Warm air from the motors in a robot's outer arm leaves through a window in the frame's floor, and this cover shields it without closing it. All distances are from the elbow axis along the arm. The window is 62 x 40 mm, centred at 182 mm, and the frame has an M3 thread 32 mm to either side of that centre. The inner arm's flat top passes 14 mm below the frame's underside, and stop bolts on it sweep out to 140 mm. Fingers and falling screws should stay out; otherwise the room is dry and nothing presses on the part. 1,200 robots a year, one cover each.

The brief leaves a flat space, 14 mm high and starting at 140 mm. The cover is 11.5 mm high, which leaves 2.5 mm to the inner arm, and runs from 141 to 245 mm, 52 mm wide. It is moulded in ABS with 2 mm walls and 3° of draft.

Ten slots, 3 mm wide at 7 mm pitch, run right across the bottom and 6 mm up both sides. The bottom alone gives about 10 × 3 × 51 = 1,500 mm² of opening, and 3 mm keeps fingers out. All the slots open downward, in the mould's direction of pull, so the tool needs no slides.

The front end slopes up over 24 mm. Two side lugs, 2.5 mm thick, take the M3 screws from below.

The part in CadQuery (millimetres):

```python
"""Vent cover."""

import math
import cadquery as cq

CLEAR = {3: 3.4, 4: 4.5, 5: 5.5, 6: 6.6, 8: 9, 16: 17.5}
FRAME_WINDOW_X = 182
VENT, VENT_H, VENT_RAMP, VENT_WALL, VENT_DRAFT = (141, 245, 52), 11.5, 24, 2, 3  # rear, front, width
VENT_SLOTS, VENT_SLOT, VENT_PITCH, VENT_FIRST, VENT_SLOT_H = 10, 3, 7, 151, 6
VENT_SCREWS = [(FRAME_WINDOW_X, s * 32) for s in (1, -1)]


def lugs(places, radius, inward):
    """Screw lugs that reach in toward y = 0."""
    centres = [(x, y - math.copysign(inward / 2, y)) for x, y in places]
    return (
        cq.Workplane("XY")
        .pushPoints(centres)
        .slot2D(inward + 2 * radius, 2 * radius, 90)
        .extrude(-VENT_WALL - 0.5, taper=VENT_DRAFT)
    )


def vent_body(wall):
    """The vent cover's outside, or what lies that far inside it; x runs along the arm from the elbow axis, and z up from the frame's underside."""
    rear, front, width = VENT
    outline = cq.Sketch().rect(front - rear - 2 * wall, width - 2 * wall).vertices().fillet(5 - wall)
    ramp = cq.Plane(
        origin=(front, 0, -VENT_WALL - 0.5),
        xDir=(0, 1, 0),
        normal=(VENT_WALL + 0.5 - VENT_H, 0, VENT_RAMP),
    )
    below = cq.Workplane(ramp).workplane(offset=wall).rect(100, 100).extrude(-50)
    return (
        cq.Workplane("XY", origin=((rear + front) / 2, 0, 0))
        .placeSketch(outline)
        .extrude(wall - VENT_H, taper=VENT_DRAFT)
        .cut(below)
    )


cover = vent_body(0).union(lugs(VENT_SCREWS, 5, 10)).cut(vent_body(VENT_WALL))

# Slots across the cover, wider toward the outside
top, bottom = VENT_SLOT_H - VENT_H, -VENT_H - 1
half = VENT_SLOT / 2
half_out = half + (VENT_SLOT_H + 1) * math.tan(math.radians(2))
slots = cq.Workplane("XZ")
for k in range(VENT_SLOTS):
    x = VENT_FIRST + k * VENT_PITCH
    slots = slots.polyline(
        [(x - half, top), (x + half, top), (x + half_out, bottom), (x - half_out, bottom)]
    ).close()
cover = cover.cut(slots.extrude(VENT[2] / 2 + 1, both=True))

screws = cq.Workplane("XY").pushPoints(VENT_SCREWS).circle(CLEAR[3] / 2).extrude(-VENT_WALL - 0.5)
result = cover.cut(screws)
```
